Where the cable plugs into a pool cleaner's motor housing, a screwed cover keeps water away from the contacts. A seal is needed between cover and housing.

- Housing side: the end face of an oval collar, 33.7 x 17.7 mm outside, with a recess of 27.1 x 11.1 mm.
- Cover side: a flat face with an opening of 27 x 11 mm.
- The plug, an oval of 24 x 9.4 mm, is in place before the cover; it passes through the middle and stands 14 mm beyond the collar's end face.
- Two screw posts, 7 mm across, stand 14 mm either side of the centre, across the short axis. They stop the cover 1.6 mm from the collar.
- Outside pressure up to 0.4 bar, in chlorinated or salt water.
- It may be opened a few times in service and must seal again.

60,000 are used each year.

Posts set the gap, so the thickness alone decides the squeeze. A 2 mm sheet in 1.6 mm is pressed by 20 %, whatever the torque on the screws. Solid EPDM fits here: it withstands chlorine, holds 0.4 bar on a narrow land, and recovers when the cover is opened. Sponge would be flattened by the depth.

Outside it measures 33.6 x 17.6 mm, flush with the collar's edge and 1.7 mm clear of the posts. On the collar it bears on a land about 3.2 mm wide.

The hole is 24 x 9.4 mm, the plug's own outline and smaller than the recess. The gasket therefore slips over the plug, which centres it on the collar before the cover goes on. With a plain flat outline it is cut on a steel-rule die, and either face may lie up.

The model, in build123d:

```python
"""Hood gasket."""

import math
from build123d import *

DRAFT = 1
GASKET_T = 2
PLUG_SIZE = (24, 9.4)
COLLAR = (34, 18, 8)


def tan(degrees):
    return math.tan(math.radians(degrees))


def grown(points, by):
    """A polygon with each side moved outward."""
    ring = [Vector(p[0], p[1]) for p in points]
    way = math.copysign(1, sum(a.cross(b).Z for a, b in zip(ring, ring[1:] + ring[:1])))
    out = []
    for k, p in enumerate(ring):
        u, v = (p - ring[k - 1]).normalized(), (ring[(k + 1) % len(ring)] - p).normalized()
        q = p + Vector(u.Y + v.Y, -u.X - v.X) * (way * by / (1 + u.dot(v)))
        out.append((q.X, q.Y, *([max(points[k][2] + by * math.copysign(1, way * u.cross(v).Z), 0.3)] if len(points[k]) > 2 else [])))
    return out


ALL_ROUND = "one closed curve that starts on the centre line"


def outline(points, height=0, curves=()):
    """A closed wire at a height. A third number rounds a corner; each (first, last) of curves runs as a spline."""
    ring = [Vector(p[0], p[1], height) for p in points]
    if curves == ALL_ROUND:
        return Wire([Edge.make_spline([*ring, ring[0]], tangents=[(1, 0, 0)] * 2)])
    edges, ends = [], []
    for k, p in enumerate(ring):
        if len(points[k]) > 2:
            u, v = (ring[k - 1] - p).normalized(), (ring[(k + 1) % len(ring)] - p).normalized()
            half = math.acos(u.dot(v)) / 2
            back = points[k][2] / math.tan(half)
            ends.append((p + u * back, p + (u + v).normalized() * points[k][2] * (1 / math.sin(half) - 1), p + v * back))
        else:
            ends.append((p,))
    k = 0
    while k < len(ring):
        if len(ends[k]) == 3:
            edges.append(Edge.make_three_point_arc(*ends[k]))
        last = dict(curves).get(k)
        edges.append(Edge.make_spline([ring[i % len(ring)] for i in range(k, last + 1)]) if last else Edge.make_line(ends[k][-1], ends[(k + 1) % len(ring)][0]))
        k = last or k + 1
    return Wire(edges)


def prism(points, start, end, draft=0, on=Plane.XY, curves=()):
    """An outline drawn from start to end along the plane's normal; it narrows by the draft on the way."""
    if not draft:
        return on * Solid.extrude(Face(outline(points, start, curves)), (0, 0, end - start))
    foot, head = outline(points, start, curves), outline(grown(points, -abs(end - start) * tan(draft)), end, curves)
    sides = [Face(Wire.make_polygon([a @ 0, a @ 1, b @ 1, b @ 0])) if a.geom_type == GeomType.LINE else Face.make_surface_from_curves(a, b) for a, b in zip(foot.edges(), head.edges())]
    return on * Solid(Shell([Face(foot), *sides, Face(head)]))


def box(x0, x1, y0, y1, r=0):
    return [(x, y, r) if r else (x, y) for x, y in ((x0, y0), (x1, y0), (x1, y1), (x0, y1))]


def oval(length, width):
    return box(-length / 2, length / 2, -width / 2, width / 2, width / 2 - 0.5)


def turned(profile, on=Plane.XY):
    """A profile of (radius, height) revolved about the plane's normal."""
    return on * Solid.revolve(Plane.XZ * Face(outline(profile)), 360, Axis.Z)


def post(d, start, end, at=(0, 0), on=Plane.XY, draft=DRAFT):
    """A round boss or core pin, d across at its start."""
    tip = d / 2 - abs(end - start) * tan(draft)
    return on * (Pos(*at) * turned([(0, start), (d / 2, start), (tip, end), (0, end)]))


def flat(shape, holes, thickness, pegs=()):
    """A piece cut from sheet."""
    with BuildPart() as piece:
        add(prism(shape, 0, thickness))
        if holes or pegs:
            add([prism(h, 0, thickness) for h in holes] + [post(d, 0, thickness, at, draft=0) for d, at in pegs], mode=Mode.SUBTRACT)
    return piece.part


HOOD_GASKET = (oval(COLLAR[0] - 0.4, COLLAR[1] - 0.4), [oval(*PLUG_SIZE)], GASKET_T)

result = flat(*HOOD_GASKET)
```
